This is the rear half of a delivery robot's lower skin. It leads on the way and meets door frames first. Datum: robot's centre on the floor, z up; the shell faces -y.

- Outline: 422 wide at y 0, back to y -245, corners 80; z 30 to 235.
- Front half: meets it at y 0. Its tongue reaches 2.5 inside, 1.6 under the outer face.
- Two stays: faces at y -232, x ±69; 3.5 tapping screws at z 70 and 198.
- Flank plates at x ±207.4: tapped M3 at y -50, z 65 and 190; heads flush.
- Depth camera, 90 x 25: x 0, z 182.
- Free-wheel lever: x 110, z 182, tip at y -242. It tilts, and must be safe from knocks. Its switch's 12 mm bush ends at y -227.
- Charging strips, 110 x 12 x 2: z 90 and 120, M4 studs at x ±30.
- Bonded safety edge, 20 high: z 54; 10 mm socket at x -20.
- 2,000 a year.

The shell has to take knocks and meet seven neighbours, at a volume that pays for a mould. I choose ABS, injection moulded, with a 3 mm wall and 0.6 degrees of draft.

Lips turn inward at the top (16 mm or more) and the bottom (6 mm or more) and stiffen the long free edges. At the seam the inner part of the wall is cut back for 3 mm. The remaining 1.4 mm skin covers the front half's tongue with 0.2 mm of play.

Four bosses reach the stays. The flank holes are drilled and countersunk after moulding, because they lie across the mould's opening direction.

The lever sits in a round well, 40 mm wide at the face and 18 deep, with an 18 mm hole in its floor. The hole clears the switch's bush by 3 mm all round, and lets the tilted lever through as the shell goes on. Its tip stays 3 mm below the face. Rims 1.5 mm high frame the charging strips, which stand 0.5 mm proud to meet their contacts.

CAD program (build123d, mm):

```python
"""Base rear shell."""

import functools
import math
from build123d import *

HALF_W, HALF_D, CORNER = 210, 245, 80  # plan of the tower
WALL, THIN_WALL = 3, 2.5
DRAFT, LOW_DRAFT = 1, 0.6
SHUT_OFF, LEAN_Y = 3, 160  # lean of the edges along which cavity and core shut on each other, and where it starts on the tower
COVE = WALL / 2
THIN_COVE = THIN_WALL / 2
SEAM_Y = 150  # the side skins end here, front and rear
BASE_HALF_W, BASE_Z = 211, (30, 235)  # base shells, at the seam between them
SHOULDER_R, SHOULDER, SKIRT_R, SKIRT, LAP = 10, 16, 5, 6, 3
WELL_Z = 167
WELL_TAPER = 8
STRIP, STRIP_Z, STRIP_STUDS, STRIP_PAD = (110, 12, 2), (90, 120), 60, 1.5  # charging strips
DEPTH_CAMERA = (90, 25, 25)
HANG = 32
EDGE_Z = 54
EDGE_STUB = (10, 8)
EDGE_STUB_X = 20
FLANK_SCREW_Y, FLANK_SCREW_Z, COUNTERSINK = 50, (65, 190), 7  # flush screws in the flanks of both base shells
FREE_X, FREE_WELL, FREE_WELL_DEPTH, FREE_HOLE = -110, 40, 18, 18  # well of the free-wheel switch in the rear shell
PLATE = 3
DECK_Z = 217
STAY_X = 69
STAY_Y = 232
STAY_Z = (70, 198)
CLEAR = {3: 3.4, 4: 4.5, 5: 5.5, 6: 6.6, 8: 9, 10: 10.5}  # clearance holes, ISO 273
BOSS = {2.9: (6.4, 2.3), 3.5: (7.4, 2.8), "insert": (9.6, 5)}  # moulded bosses: outside at the tip, hole
X, Y, Z = Vector(1, 0, 0), Vector(0, 1, 0), Vector(0, 0, 1)
UP = (Align.CENTER, Align.CENTER, Align.MIN)
SIDES = (-1, 1)


def tan(degrees):
    return math.tan(math.radians(degrees))


def facing(origin, normal=Z, x_dir=None):
    """A plane through origin; its x is the product's x, or y where that is the normal."""
    return Plane(origin, x_dir if x_dir is not None else Y if abs(Vector(normal).X) > 0.9 else X, normal)


def rods(plane, spots, d, length, both=False):
    """Cylinders that stand on a plane: holes, once they are subtracted."""
    with BuildPart() as part:
        with BuildSketch(plane):
            with Locations(*spots):
                Circle(d / 2)
        extrude(amount=length, both=both)
    return part.part


def cone(plane, d, length, taper, edge=0):
    """A cone of diameter d on the plane, which widens by taper along its normal; its rim on the plane may be rounded."""
    with BuildPart() as part:
        with Locations(plane):
            Cone(d / 2, d / 2 + length * tan(taper), length, align=UP)
        if edge:
            fillet(part.faces().sort_by_distance(plane.origin)[0].edges(), edge)
    return part.part


def pilot(plane, d, depth):
    """A cored hole for a tapping screw, with draft: d is its size at half its depth."""
    return cone(plane, d + depth * tan(LOW_DRAFT), depth, -LOW_DRAFT)


def frustum(plane, width, height, radius, length, taper):
    """A rounded rectangle on the plane, which widens by taper along its normal."""
    more = length * tan(taper)
    with BuildPart() as part:
        with BuildSketch(plane if taper < 0 else plane.offset(length)):
            RectangleRounded(width + 2 * max(more, 0), height + 2 * max(more, 0), radius + max(more, 0))
        extrude(amount=length if taper < 0 else -length, taper=abs(taper))
    return part.part


def nose(inset, y_end, z0, z1, base=False, lean=False):
    """The front of the plan, back to y_end, as an upright prism. Its flanks have draft along y, or the lean of a shut-off."""
    half, widest, draft = (BASE_HALF_W, 0, LOW_DRAFT) if base else (HALF_W, -SEAM_Y, DRAFT)
    if lean:
        widest, draft = 0 if base else -LEAN_Y, SHUT_OFF
    front = inset - HALF_D
    x_front, x_end = (half - inset - (widest - y) * tan(draft) for y in (front, y_end))
    with BuildPart() as part:
        with BuildSketch(Plane.XY.offset(z0)) as outline:
            Polygon((-x_front, front), (x_front, front), (x_end, y_end), (-x_end, y_end), align=None)
            fillet(outline.vertices().group_by(Axis.Y)[0], CORNER - inset)
        extrude(amount=z1 - z0)
    return part.part


def wedge(z0, z1, seam, draft):
    """What lies between two heights at y = seam, narrowing to the front by the draft."""
    ends = [(y, (seam - y) * tan(draft)) for y in (-HALF_D - 5, seam + 20)]
    with BuildPart() as part:
        with BuildSketch(Plane.YZ):
            Polygon(*[(y, z0 + rise) for y, rise in ends], *[(y, z1 - rise) for y, rise in ends[::-1]], align=None)
        extrude(amount=HALF_D, both=True)
    return part.part


def hull(inset, heights, wall=0, past=0, base=False):
    """The outer body of a door, skin or base shell (wall 0), or the room in it; top and bottom have draft along y."""
    seam = 0 if base else -SEAM_Y
    z0, z1 = heights[0] + wall, heights[1] - wall
    with BuildPart() as part:
        add(nose(inset + wall, seam + past, z0 - 5, z1 + 5, base))
        add(wedge(z0, z1, seam, LOW_DRAFT), mode=Mode.INTERSECT)
        for end, radius in ((0, SKIRT_R if base else 1.5), (-1, SHOULDER_R if base else 1.5)):
            fillet(part.faces().sort_by(Axis.Z)[end].edges().sort_by(Axis.Y)[:-1], max(radius - wall, COVE))
    return part.part


@functools.cache
def base_half(past):
    """What both base shells share: the wall with its shoulder and skirt, and the bosses for two stays."""
    with BuildPart() as shell:
        add(hull(0, BASE_Z, past=past, base=True))
        add(hull(0, BASE_Z, WALL, 10, base=True), mode=Mode.SUBTRACT)
        add(nose(SHOULDER, 10, WELL_Z, BASE_Z[1] + 5, base=True, lean=True), mode=Mode.SUBTRACT)
        add(nose(SKIRT, 10, 0, WELL_Z, base=True, lean=True), mode=Mode.SUBTRACT)
        for tip in [facing((s * STAY_X, -STAY_Y, z), -Y) for s in SIDES for z in STAY_Z]:
            add(cone(tip, BOSS[3.5][0], HALF_D - STAY_Y - 2, DRAFT))
            add(pilot(tip, BOSS[3.5][1], HALF_D - STAY_Y - THIN_WALL), mode=Mode.SUBTRACT)
    return shell.part


def flank_holes():
    return [facing((s * (BASE_HALF_W - FLANK_SCREW_Y * tan(LOW_DRAFT)), -FLANK_SCREW_Y, z), X * s) for s in SIDES for z in FLANK_SCREW_Z]


def camera_window(z, height=DEPTH_CAMERA[1] + 1.5):
    """The opening for a depth camera in a rear shell"""
    return frustum(facing((0, WALL + 1 - HALF_D, z), -Y), DEPTH_CAMERA[0] + 1.5, height, 8.5, WALL + 2, DRAFT)


def free_well(wall=0):
    """The well of the free-wheel switch, or with a wall the cup round it."""
    floor = FREE_WELL_DEPTH + wall
    return cone(facing((-FREE_X, floor - HALF_D, DECK_Z - PLATE - HANG), -Y), FREE_WELL + 2 * wall - 2 * floor * tan(WELL_TAPER), floor + (-1 if wall else 1), WELL_TAPER, THIN_COVE + wall)


def rear_moulding():
    """Built facing -y like the front shell, and turned round in the assembly"""
    with BuildPart() as rebate:
        add(hull(0, BASE_Z, WALL / 2 - 0.1, 10, base=True))
        split(bisect_by=Plane.XZ.offset(LAP), keep=Keep.BOTTOM)
    with BuildPart() as shell:
        add(base_half(0))
        add(free_well(THIN_WALL))
        fillet(shell.edges(Select.NEW), THIN_COVE)
        add([rebate.part, camera_window(DECK_Z - PLATE - HANG), free_well()], mode=Mode.SUBTRACT)
        add(rods(Plane.XZ.offset(HALF_D - FREE_WELL_DEPTH), [(-FREE_X, DECK_Z - PLATE - HANG)], FREE_HOLE, -THIN_WALL), mode=Mode.SUBTRACT)
        with BuildSketch(Plane.XZ.offset(HALF_D)):  # a rim round each charging strip
            with Locations(*[(0, z) for z in STRIP_Z]):
                SlotOverall(STRIP[0] + 5, STRIP[1] + 5)
                SlotOverall(STRIP[0] + 0.8, STRIP[1] + 0.8, mode=Mode.SUBTRACT)
        extrude(amount=STRIP_PAD)
        add(rods(Plane.XZ.offset(HALF_D), [(s * STRIP_STUDS / 2, z) for s in SIDES for z in STRIP_Z], CLEAR[4], -WALL), mode=Mode.SUBTRACT)
        add(rods(Plane.XZ.offset(HALF_D), [(-EDGE_STUB_X, EDGE_Z)], EDGE_STUB[0] + 1, -WALL), mode=Mode.SUBTRACT)
    return shell.part


moulding = rear_moulding()

with BuildPart() as shell:
    add(moulding)
    with Locations(*flank_holes()):
        CounterSinkHole(CLEAR[3] / 2, COUNTERSINK / 2, 2 * WALL, 90)

result = shell.part
```
